Fingertips turn this knob to step the table of a wafer scriber, 0.5 mm a turn, with the eye on a scale that reads 0.01 mm. It sits on a plain spindle end of Ø4.98 mm, 14 mm long, with its inner face against the end of an M6 thread; that same face is the travel's end stop and meets a nut bracket 14 mm wide. A bearing housing of Ø46 mm runs alongside, its axis parallel to the spindle, 33 mm behind and 20 mm below it, and fingers must still get round the knob. The room is clean and dry, and 40 knobs are made a year.

A step of 0.01 mm is 7.2° of turn. On a Ø15 grip that is π × 15 × 7.2 / 360 = 0.9 mm at the rim, which fingertips can set. The housing's axis is √(33² + 20²) = 38.6 mm away, so 38.6 − 23 − 7.5 = 8 mm stays free between them; a larger grip would eat into it.

The outer 12 mm are knurled. The inner part is a plain Ø14 hub with a cross-tapped M4 hole, 6 mm from the face. Its wall of 4.5 mm takes a 4 mm grub screw whole, so nothing sticks out under the fingers.

The bore is reamed to 5 mm and 16 mm deep. That leaves 2 mm beyond the spindle's end, so the knob stops at the thread's end and not on the bore's bottom. Aluminium bar, turned, knurled and reamed in one chucking, keeps grip and bore in line; it is anodised black.

The model, in build123d:

```python
"""Spindle knob."""

import math
from build123d import *

REAMER_ROOM = 0.6
JOURNAL_D = 5
SPINDLE_KNOB_L = 24
SPINDLE_KNOB_BORE = 16
SPINDLE_KNOB_D, SPINDLE_KNURL = 15, (11.5, SPINDLE_KNOB_L - 0.5)
SPINDLE_GRUB = 6
X = Vector(1, 0, 0)
Z = Vector(0, 0, 1)
ORIGIN = (0, 0, 0)
CUT = Mode.SUBTRACT
STANDING = (Align.CENTER, Align.CENTER, Align.MIN)


def at(point, way=Z, along=None):
    """The place at point whose z axis is way."""
    return Location(Plane(origin=point, x_dir=along, z_dir=way))


def radial(angle, radius=1, z=0):
    return Vector(radius * math.cos(math.radians(angle)), radius * math.sin(math.radians(angle)), z)


def rod(d, length, way, *starts, mode=Mode.ADD):
    with Locations(*(at(start, way) for start in starts)):
        Cylinder(d / 2, length, align=STANDING, mode=mode)


def drill(d, depth, way, *mouths):
    rod(d, depth, way, *mouths, mode=CUT)


def ream(d, depth, way, *mouths):
    """Blind H7 holes; the drill goes on under the reamer."""
    drill(d, depth, way, *mouths)
    drill(round(d - 0.2, 1), depth + REAMER_ROOM, way, *mouths)


def turned(*rows, bore=0, place=Location(), mode=Mode.ADD):
    """Revolves rows of (diameter, z) about the z axis of place."""
    points = [(bore / 2, rows[0][1]), *((d / 2, z) for d, z in rows), (bore / 2, rows[-1][1])]
    with BuildSketch(Plane(place * Plane.XZ.location), mode=Mode.PRIVATE) as section:
        Polygon(*dict.fromkeys(points), align=None)
    revolve(section.sketch, Axis.Z.located(place), mode=mode)


def flutes(d, zs, count, width):
    """Grip grooves along a round face."""
    drill(width, zs[1] - zs[0], Z, *(radial(360 * (k + 0.5) / count, d / 2 + width / 5, zs[0]) for k in range(count)))


with BuildPart() as knob:
    turned((13, 0), (14, 0.5), (14, SPINDLE_KNURL[0] - 0.5), *((SPINDLE_KNOB_D, z) for z in SPINDLE_KNURL), (14, SPINDLE_KNOB_L))
    flutes(SPINDLE_KNOB_D, SPINDLE_KNURL, 60, 0.3)
    ream(JOURNAL_D, SPINDLE_KNOB_BORE, Z, ORIGIN)
    drill(4, 7, X, (0, 0, SPINDLE_GRUB))

result = knob.part
```
